- Takes the drive from a servo motor's pinion and passes it to a steel pinion on its own axis. It is the fastest wheel in the train and should run quietly.
- Heights are from the gear deck, z = 0; distances from the wheel's axis.
- Driving pinion: brass, 10 teeth, module 0.3, 20°, shift +0.3, 9.0 mm away, z 0.1 to 1.5. Ratio 4.8:1.
- Steel pinion to be driven: 12 teeth, module 0.3, shift +0.3, 4.38 mm over the tips, z 0.6 to 3.0.
- Fixed boss on the axis: 3.4 mm across, up to z 0.6.
- Fixed shoulder: 5.7 mm across, 10.75 mm away.
- Other gears pass over at z 1.6.
- 9 mN m at the driving pinion; about 4,000 rpm. Greased.
- 20,000 a year.

Quiet running at 4,000 rpm under a tooth force of only 5.8 N points to unfilled acetal. It is moulded straight onto the steel pinion, whose teeth key the two together, so no press fit strains the plastic.

The ratio asks for 48 teeth. At module 0.3 the unshifted pair would need 8.7 mm centres, not 9.0. A shift of +0.7 fills the difference and broadens the tooth roots. Root stress at stall is about 5.8 / (1.0 x 0.3 x 0.4) = 48 MPa, which is high for acetal but lasts only seconds. The tips reach 7.71 mm and clear the shoulder by 0.19 mm.

The wheel is 1.0 mm thick, from z 0.2 to 1.2. A dish underneath, 4.0 mm across and 0.4 mm deep, takes in the fixed boss. Three gates in a ring keep the wheel round. They lie in pockets 0.3 mm deep, so their marks stay clear of the gears above.

The model, in build123d:

```python
"""Wheel 1. Its underside lies on z = 0 here, which is 0.2 above the gear deck."""

import math
from build123d import *

WHEEL_1 = (0.3, 48, 0.7, 0.03)
PINION_1 = (0.3, 12, 0.3, 0.015)
PRESSURE_ANGLE = 20
FACE_1 = 1.0
DISH_D = 4.0
DISH_H = 0.4
GATES, GATE_R, GATE_POCKET_D, GATE_POCKET_H = 3, 3.8, 1.8, 0.3  # wheel 1's gate marks lie sunk in its top, clear of the gears that pass over it
UP = (Align.CENTER, Align.CENTER, Align.MIN)
SIDES = (-1, 1)


def level(z):
    return Plane.XY.offset(z)


def polar(r, angle):
    return r * math.cos(angle), r * math.sin(angle)


def tip_d(gear):
    module, teeth, shift, _ = gear
    return module * (teeth + 2 + 2 * shift)


def gear_outline(gear):
    """Involute spur teeth with rounded roots, one tooth on +x."""
    module, teeth, shift, backlash = gear
    alpha, pitch = math.radians(PRESSURE_ANGLE), module * teeth / 2
    base, tip, root = pitch * math.cos(alpha), tip_d(gear) / 2, pitch + module * (shift - 1.25)
    foot = root + 0.2 * module
    start = max(base, foot)
    involute = lambda a: math.tan(a) - a
    thickness = module * (math.pi / 2 + 2 * shift * math.tan(alpha)) - backlash
    half = lambda r: thickness / (2 * pitch) + involute(alpha) - involute(math.acos(min(base / r, 1)))
    radii = [start + (tip - start) * (k / 4) ** 1.5 for k in range(5)]
    step = 2 * math.pi / teeth
    with BuildSketch() as outline:
        with BuildLine():
            for at in (k * step for k in range(teeth)):
                for side in SIDES:
                    Spline(*[polar(r, at + side * half(r)) for r in radii])
                    if start > foot:
                        Line(polar(foot, at + side * half(start)), polar(start, at + side * half(start)))
                ThreePointArc(polar(tip, at - half(tip)), polar(tip, at), polar(tip, at + half(tip)))
                ThreePointArc(polar(foot, at + half(start)), polar(root, at + step / 2), polar(foot, at + step - half(start)))
        make_face()
    return outline.sketch


with BuildPart() as wheel:
    with BuildSketch():
        add(gear_outline(WHEEL_1))
    extrude(amount=FACE_1)
    with BuildSketch(level(DISH_H)):
        add(gear_outline(PINION_1))
    extrude(amount=FACE_1, mode=Mode.SUBTRACT)
    Cylinder(DISH_D / 2, DISH_H, align=UP, mode=Mode.SUBTRACT)
    with BuildSketch(level(FACE_1)):
        with PolarLocations(GATE_R, GATES):
            Circle(GATE_POCKET_D / 2)
    extrude(amount=-GATE_POCKET_H, mode=Mode.SUBTRACT)

result = wheel.part
```
